This part closes the cylinder of a pneumatic gripper and must stay below the face that bolts to the robot. Datum: cylinder axis, on the housing's seat face.
- It lies in a slot 65 mm wide and 11 mm deep, open front and rear over a depth of 64 mm.
- Cylinder mouth: 57 mm bore, 5.5 mm deep, 8 bar. The rising piston must stop 4.5 mm below the seat face.
- Housing threads: four M5 on 40 x 55 mm.
- Two 4.5 mm air drillings arrive at x ±28, y -18.5, each with its own seal in the housing. The robot's adapter can feed them through holes at x ±28, y -16; otherwise these are plugged.
- A 3 mm dowel stands 5 mm out of the seat at x 27, y 21.
- It must come off for seal changes with a hex key.
- 600 a year.

At 8 bar the 57 mm mouth pushes with 2.0 kN, about 510 N a screw, which four M5 screws hold easily. The plate is 10.8 mm thick, 0.2 mm below the robot's face. It is milled from 7075-T6 plate, spigot side first, and hard anodised with its threads plugged.

The spigot is 56.9 mm across and 4.5 mm high, so its end face is the piston's stop. Its groove takes a 54 x 1.5 O-ring, squeezed by 20%. The screw heads sit in pockets 10 mm wide that run out to the edge, so a cutter enters from the side, and the heads stay 0.4 mm below the top.

From below, a short drilling meets each front M5 hole although their axes are 2.5 mm apart. The single off-centre dowel hole stops the cover from going on backwards, which would cut off the adapter's air. Two further M5 holes behind are blind.

The part in build123d (millimetres):

```python
"""Cover. Its underside is z = 0."""

import math
from build123d import *

G18 = 9.728  # G1/8 to ISO 228
TAPS = {2.5: (0.45, 2.05), 3: (0.5, 2.5), 4: (0.7, 3.3), 5: (0.8, 4.2), 6: (1, 5), 8: (1.25, 6.8), G18: (0.907, 8.8)}
DRILL_POINT = 140
MOUTH = 0.3
SMALL_MOUTH = 0.1
EDGE = 0.3  # broken edges
DEPTH = 64
SLOT_WIDTH = 65
COVER_SEAT_D = 57
PORT_X = 28
PORT_Z = 96
PORTS = [(-PORT_X, PORT_Z), (PORT_X, PORT_Z)]  # B closes, A opens
DUCT_Y, DUCT_D = -18.5, 4.5
DUCTS = [(x, DUCT_Y) for x, _ in PORTS]
PLUG_THREAD = 5
PLUG_THREAD_DEPTH = 7
COVER_GAP, COVER_THICK, COVER_CORNER = 0.2, 10.8, 0.4
COVER_WIDTH = SLOT_WIDTH - 2 * COVER_GAP
SPIGOT_D, SPIGOT_HEIGHT, SPIGOT_LEAD = COVER_SEAT_D - 0.1, 4.5, 0.3
SPIGOT_GROOVE_D, SPIGOT_GROOVE_WIDTH, SPIGOT_GROOVE_Z = 54.6, 2, -2.4  # O-ring 54 x 1.5
COVER_SCREWS = [(sx * 20, sy * 27.5) for sx, sy in ((-1, -1), (1, -1), (1, 1), (-1, 1))]
COVER_HOLE_D = 5.5
HEAD_POCKET_WIDTH, HEAD_SEAT = 10, 5.4
BASE_PORTS = [(x, y) for y in (-16, 11) for x, _ in PORTS]  # plugged; the front two are the hose-free ports
BASE_PORT_DEPTH, COVER_DUCT_DEPTH = 9, 3.6  # the ducts go on into the cover and meet the hose-free ports
DOWEL_AT = (27, 21)
DOWEL_HOLE_D, DOWEL_HOLE_DEPTH = 3.2, 6
DOWN = (Align.CENTER, Align.CENTER, Align.MAX)


def point_length(d):
    """Height of a drill's point."""
    return d / 2 / math.tan(math.radians(DRILL_POINT / 2))


def drill_depth(thread, thread_depth):
    """A blind tap hole goes three pitches further than its thread."""
    return round(thread_depth + 3 * TAPS[thread][0], 1)


def bored(d, depth, mouth=0.0):
    """A flat-bottomed hole, down from each active location."""
    Cylinder(d / 2, depth, align=DOWN, mode=Mode.SUBTRACT)
    if mouth:
        Cone(d / 2 - mouth, d / 2 + mouth, 2 * mouth, align=DOWN, mode=Mode.SUBTRACT)


def drilled(d, depth, mouth=0.0):
    """A hole that ends in the drill's point."""
    bored(d, depth, mouth)
    with Locations((0, 0, -depth)):
        Cone(0, d / 2, point_length(d), align=DOWN, mode=Mode.SUBTRACT)


def tapped(thread, thread_depth, depth=None, mouth=MOUTH):
    """A tapped hole, its thread plain at the major diameter."""
    drilled(TAPS[thread][1], depth or drill_depth(thread, thread_depth))
    bored(thread, thread_depth, mouth)


def under(z):
    """A face that looks down; on it, places are (x, -y)."""
    return Plane((0, 0, z), x_dir=(1, 0, 0), z_dir=(0, 0, -1))


with BuildPart() as cover:
    with BuildSketch() as plate:
        Rectangle(COVER_WIDTH, DEPTH)
        chamfer(plate.vertices(), COVER_CORNER)
    extrude(amount=COVER_THICK)
    chamfer(cover.edges().group_by(Axis.Z)[0], EDGE)
    with BuildSketch(Plane.XY.offset(HEAD_SEAT)):
        with Locations(*[(x, y + math.copysign(HEAD_POCKET_WIDTH / 2, y)) for x, y in COVER_SCREWS]):
            SlotCenterToCenter(HEAD_POCKET_WIDTH, HEAD_POCKET_WIDTH, rotation=90)
    extrude(amount=COVER_THICK, mode=Mode.SUBTRACT)
    chamfer(cover.edges().group_by(Axis.Z)[-1], EDGE)

    # Spigot with its seal groove
    Cylinder(SPIGOT_D / 2, SPIGOT_HEIGHT, align=DOWN)
    chamfer(cover.edges().group_by(Axis.Z)[0], SPIGOT_LEAD)
    with BuildSketch(Plane.XY.offset(SPIGOT_GROOVE_Z)):
        Circle(COVER_SEAT_D / 2)
        Circle(SPIGOT_GROOVE_D / 2, mode=Mode.SUBTRACT)
    extrude(amount=SPIGOT_GROOVE_WIDTH / 2, both=True, mode=Mode.SUBTRACT)

    with Locations(Plane.XY.offset(HEAD_SEAT)), Locations(*COVER_SCREWS):
        bored(COVER_HOLE_D, HEAD_SEAT)
    with Locations(Plane.XY.offset(COVER_THICK)), Locations(*BASE_PORTS):
        tapped(PLUG_THREAD, PLUG_THREAD_DEPTH, BASE_PORT_DEPTH, SMALL_MOUTH)
    with Locations(under(0)):
        with Locations(*[(x, -y) for x, y in DUCTS]):
            drilled(DUCT_D, COVER_DUCT_DEPTH)
        with Locations((DOWEL_AT[0], -DOWEL_AT[1])):
            drilled(DOWEL_HOLE_D, DOWEL_HOLE_DEPTH, MOUTH)

result = cover.part
```
